A duct cutter lets its blade go when the handle is pulled wide open, and this spring makes sure that only a deliberate pull gets that far. It sits on a boss in the front housing, between a floor and a washer 7.5 mm apart; the boss's two flutes, one on the left and one away from the jaw, reach 6.0 mm from its axis at the washer and about 6.3 mm near the floor, and the rest of the boss stays within 3.5 mm. With that axis as origin and y toward the jaw, seen from outside the housing, a wall runs up the left side through (−6.4, 42), and a post of 2 mm radius stands at (6.5, −10.8). A finger on the handle, 24 mm from the handle's hinge, arrives near (9.5, −16.3) when the handle is 26° open and pushes on to 48.5°. Felt 130 mm from the hinge, the pull should peak between 6 and 12 N and stay above 4 N to the end. Until the finger comes, the spring must rest without rattling. One per tool, 20,000 a year.

A pull of 8 N at 130 mm is about 1 N m on the handle, or some 43 N at the finger 24 mm from the hinge. That calls for stout wire: 2.2 mm spring steel, 15 mm in mean coil diameter as fitted. The inside radius of 6.4 mm just clears the flutes at rest. A full pull tightens it to about 6.2 mm; the coil then bears on the two flutes and shifts aside, for which the slim rest of the boss leaves room. Two and a quarter turns stand 7.3 mm high, within the 7.5 mm.

One leg runs 42 mm up along the wall. Its length keeps the push on the wall low. The other leg is short and bends round the post into a 17.5 mm toe, which lies in the finger's path at 26°. The spring is wound up by 12° as it is fitted, so the short leg presses on the post and can't rattle, and the pull starts with a clear step.

I estimate a highest stress of 1,520 MPa. That is hard work even for spring wire, so it needs a cycle test. CNC coiling makes the whole shape, and it is blackened. The program draws the spring as fitted. It must be coiled 12° slacker, with 801° of coil at 15.2 mm mean diameter, or it has no preload.

The part in CadQuery (millimetres):

```python
"""Release spring as fitted, wound up by 12 degrees; z runs from the washer toward the floor."""

from math import copysign, cos, radians, sin
import cadquery as cq


def polar(radius, angle):
    return cq.Vector(radius * cos(radians(angle)), radius * sin(radians(angle)), 0)


RELEASE_SPRING = dict(wire=2.2, radius=7.5, pitch=2.25, heading=-93, coil=813, legs=(42, 7.5), toe=(-125, 17.5))
KNEE = 2  # radius of a toe's bend, in wire diameters


def spring_path(wire, radius, pitch, heading, coil, legs, toe):
    """The first leg, the coil and the second leg; both legs run away from the coil."""
    out, rise = heading + coil, abs(pitch)
    helix = cq.Wire.makeHelix(rise, rise * abs(coil) / 360, radius, lefthand=coil * pitch < 0)
    if pitch < 0:
        helix = helix.rotate(cq.Vector(0, 0, 0), cq.Vector(1, 0, 0), 180)
    helix = helix.rotate(cq.Vector(0, 0, 0), cq.Vector(0, 0, 1), heading - copysign(90, coil))
    start, end = helix.startPoint(), helix.endPoint()

    side = copysign(90, toe[0])
    bend = end + polar(legs[1], out)
    tip = bend + polar(KNEE * wire, out + side) + polar(KNEE * wire, out - side + toe[0])
    leg = cq.Edge.makeLine(end, bend)
    knee = cq.Edge.makeTangentArc(bend, polar(1, out), tip)
    last = cq.Edge.makeLine(tip, tip + polar(toe[1], out + toe[0]))
    second = cq.Wire.assembleEdges([leg, knee, last])
    return cq.Edge.makeLine(start, start - polar(legs[0], heading)), helix, second


sizes = RELEASE_SPRING

first, helix, second = spring_path(**sizes)
start, end = helix.startPoint(), helix.endPoint()

spring = (
    cq.Workplane(cq.Plane(origin=start.toTuple(), normal=helix.tangentAt(0).toTuple()))
    .circle(sizes["wire"] / 2)
    .sweep(helix, isFrenet=True)
)
ends = [spring.faces(cq.NearestToPointSelector(p.toTuple())).val() for p in (start, end)]
for face, leg in zip(ends, (first, second)):
    spring = spring.union(cq.Workplane(obj=cq.Solid.sweep(face, leg)))

result = spring
```
